At the end of each drone arm this part joins tube and motor and houses the motor's electronics. The datum lies on the tube's axis, 18 mm above the middle of the motor's seat; x points outward. The 22 mm tube ends at x -21.5. It must be held twisted 3° one way or the other, depending on the rotor. The motor hangs from z -18, its top leaning 3° inward, with four M3 on a 28 mm circle, a 19 mm centring recess and a lead hole 16 off centre. It lifts 42 N and turns with 1.2 N m. A 47 x 35 circuit board, centred at x 5, lies with its underside at z -6; M2 screws hold it at (21.5, -10.5) and (-1, 14). It sheds 4.5 W. A lid 54 x 44, centred at x 5, closes the top at z 14 with M2 screws at (0, ±21). A 13 x 21 lamp faces outward. Outdoors; 80,000 a year.

The housing must carry thrust and lead away heat, so plastic is a poor choice. Die-cast A380 does both, and slides form the tube socket and the lamp window.

The walls are 1.6 mm and the motor's seat 3 mm. The 3° lean is cast into the seat. The twist is not: tube and mount are glued and riveted at the chosen angle, so one casting serves all four arms. The socket holds 18.5 mm of tube. Lift bends its mouth with only 42 x 40 = 1.7 N m, and a gusset below stiffens it.

A pedestal rises under the board to z -9 and leaves 3 mm for a thermal pad 20 mm across. At 5 W/m K the pad has 1.9 K/W, so 4.5 W warm the board about 9 K above the casting. The pedestal is cored from below to a 2 mm top, to avoid a thick lump. A shallow 18.9 mm ring centres the motor.

A web 5 mm wide, up to z -9, joins the pedestal, the board's screw post at (-1, 14) and the lid's boss. Without it, at the floor only 0.6 mm would part pedestal and post, and 1.1 mm post and boss, and the die's steel between them would soon break. Beside the web that steel is over 2 mm thick; above it, the 1.5 mm between post and boss is only 3 mm deep. The web is no thicker than the post, so it makes no thicker lump.

The part in build123d (millimetres):

```python
"""Motor mount."""

import math
from build123d import *

DRAFT = 1.5
CLEAR_M3 = 3.4
CORE_M2 = 1.6
SMALL_BOSS = 5.2
TUBE_D = 22
TUBE_SOCKET_D = 26
RIVET_HOLE = 3.3
RIVET_HEAD = 5.6
RIVET_SEAT = 12.6
HINGE_RIVET_X, POD_RIVET_X = 62.5, -33.5  # a rivet at each end of a tube sets the motor's cant and backs up the glue
ROOT_BORE = 18
POD_L, POD_W, POD_R, POD_X, POD_TOP, POD_WALL = 54, 44, 13, 5, 14, 1.6
SEAT_Z, SEAT_T = -18, 3
MOTOR_LEAN = 3
SOCKET_END, TUBE_END, BAND_D, BAND_END = -40, -21.5, 27.8, -27.5
POD_TAP = 5.5
CAP_SCREWS = [(0, 21), (0, -21)]
HEAT_PAD_D, HEAT_PAD_T = 20, 3  # leads the drive's 4.5 W peak into the casting with 2 K/W
LAMP_W, LAMP_H, LAMP_Z = 13, 21, -2
DRIVE_Z = -6
DRIVE_HOLES = [(16.5, -10.5), (-6, 14)]
MOTOR_PCD, PHASE_HOLE, PHASE_HOLE_D = 28, (0, -16), 7
RECESS_D = 19
ALONG_X, ALONG_Y = Plane.YZ.location, Plane.ZX.location  # sketched as (y, z) and as (z, x)


def sin(angle):
    return math.sin(math.radians(angle))


def cos(angle):
    return math.cos(math.radians(angle))


def circle_of(d, count=4, start=45):
    return [(d / 2 * cos(start + 360 * k / count), d / 2 * sin(start + 360 * k / count)) for k in range(count)]


def rect(w, h, r=0, at=((0, 0),)):
    with BuildSketch() as s:
        with Locations(*at):
            RectangleRounded(w, h, r) if r else Rectangle(w, h)
    return s.sketch


def disc(d, at=((0, 0),)):
    with BuildSketch() as s:
        with Locations(*at):
            Circle(d / 2)
    return s.sketch


def prism(sketch, start, end, draft=0, on=Location()):
    """The sketch at height start, drawn to end; it narrows on the way by the draft."""
    solids = [Solid.extrude(face, (0, 0, abs(end - start))) for face in sketch.faces()]
    solids = Compound([s.draft(s.faces().filter_by(Plane.XY, reverse=True), Plane.XY, draft) for s in solids] if draft else solids)
    return on * Pos(0, 0, start) * (solids if end > start else solids.mirror(Plane.XY))


def pad(sketch, start, end, draft=0, on=Location()):
    add(prism(sketch, start, end, draft, on))


def pocket(sketch, start, end, draft=0, on=Location()):
    add(prism(sketch, start, end, draft, on), mode=Mode.SUBTRACT)


def turned(profile, on=Location()):
    """The profile (radius, height) revolved about z."""
    with BuildPart() as p:
        with BuildSketch(Plane.XZ):
            Polygon(*profile, align=None)
        revolve(axis=Axis.Z)
    return on * p.part


HINGE_RIVET, POD_RIVET = (Pos(x, RIVET_SEAT, 0) * ALONG_Y for x in (HINGE_RIVET_X, POD_RIVET_X))
MOTOR_SEAT = Pos(0, 0, SEAT_Z) * Rot(0, -MOTOR_LEAN, 0)
DRIVE_SCREWS = [(x + POD_X, y) for x, y in DRIVE_HOLES]


def rivet_hole(on):
    """Countersunk at 90 degrees."""
    add(turned([(0, 0.5), (RIVET_HEAD / 2 + 0.5, 0.5), (RIVET_HOLE / 2, (RIVET_HOLE - RIVET_HEAD) / 2), (RIVET_HOLE / 2, -3), (0, -3)], on),
        mode=Mode.SUBTRACT)


def pod_plan(inset=0):
    return rect(POD_L - 2 * inset, POD_W - 2 * inset, POD_R - inset, [(POD_X, 0)])


def pod_room(wall=POD_WALL, floor=SEAT_T):
    with BuildPart() as room:
        pad(pod_plan(wall), POD_TOP, SEAT_Z - 3, DRAFT)
        pocket(rect(90, 90), floor, -10, on=MOTOR_SEAT)
    return room.part


def pedestal_core():
    return prism(disc(RECESS_D - 3.6), SEAT_Z - 1.5, DRIVE_Z - HEAT_PAD_T - 2, 3.5)


def mount_casting():
    inner_end = POD_X - POD_L / 2
    with BuildPart() as room:
        add(pod_room())
        pocket(disc(SMALL_BOSS + 1.2, CAP_SCREWS), SEAT_Z, POD_TOP + 1, DRAFT)
        pocket(disc(SMALL_BOSS + 0.8, DRIVE_SCREWS), SEAT_Z, DRIVE_Z, 2.5)
        pocket(disc(HEAT_PAD_D + 1.4), SEAT_Z, DRIVE_Z - HEAT_PAD_T, 3)  # pedestal under the drive's thermal pad
        pocket(rect(5.2, 14, 0, [DRIVE_SCREWS[1]]), SEAT_Z, DRIVE_Z - HEAT_PAD_T, 2)  # web from pedestal to lid boss, in place of thin die steel
    with BuildPart() as p:
        pad(pod_plan(), POD_TOP, SEAT_Z - 3, DRAFT)
        pad(disc(SMALL_BOSS + 0.4, CAP_SCREWS), POD_TOP, SEAT_Z - 3, DRAFT)
        pad(disc(BAND_D), inner_end + 5, BAND_END, 1, ALONG_X)
        pad(disc(TUBE_SOCKET_D), BAND_END, SOCKET_END, 1, ALONG_X)
        with BuildSketch(Plane.YZ.offset(inner_end + 2)):  # gusset under the socket
            with Locations((0, -14.5)):
                Rectangle(4.4, 6)
        with BuildSketch(Plane.YZ.offset(SOCKET_END + 6)):
            with Locations((0, -12.2)):
                Rectangle(3.4, 1)
        loft()
        pocket(rect(90, 90), 0, -10, on=MOTOR_SEAT)
        add(room.part, mode=Mode.SUBTRACT)
        pocket(disc(TUBE_D + 0.5), SOCKET_END, TUBE_END, 0.6, ALONG_X)
        pocket(disc(ROOT_BORE), TUBE_END, inner_end + 3, 2, ALONG_X)
        pocket(rect(LAMP_W, LAMP_H, 4, [(0, LAMP_Z)]), inner_end + POD_L, inner_end + POD_L - 3, 1, ALONG_X)
        pocket(disc(CLEAR_M3 + 0.4, circle_of(MOTOR_PCD)), 0, SEAT_T, 4, MOTOR_SEAT)
        pocket(disc(PHASE_HOLE_D - 0.6, [PHASE_HOLE]), 0, SEAT_T, 5, MOTOR_SEAT)
        pad(disc(RECESS_D - 0.1), 0, -0.6, 10, MOTOR_SEAT)  # pilot for the motor base
        add(pedestal_core(), mode=Mode.SUBTRACT)
    return p.part


with BuildPart() as p:
    add(mount_casting())
    for places, top in ((CAP_SCREWS, POD_TOP), (DRIVE_SCREWS, DRIVE_Z)):  # M2
        pocket(disc(2, places), top, top - POD_TAP)
        pocket(disc(CORE_M2, places), top, top - POD_TAP - 1.5)
    rivet_hole(POD_RIVET)

result = p.part
```
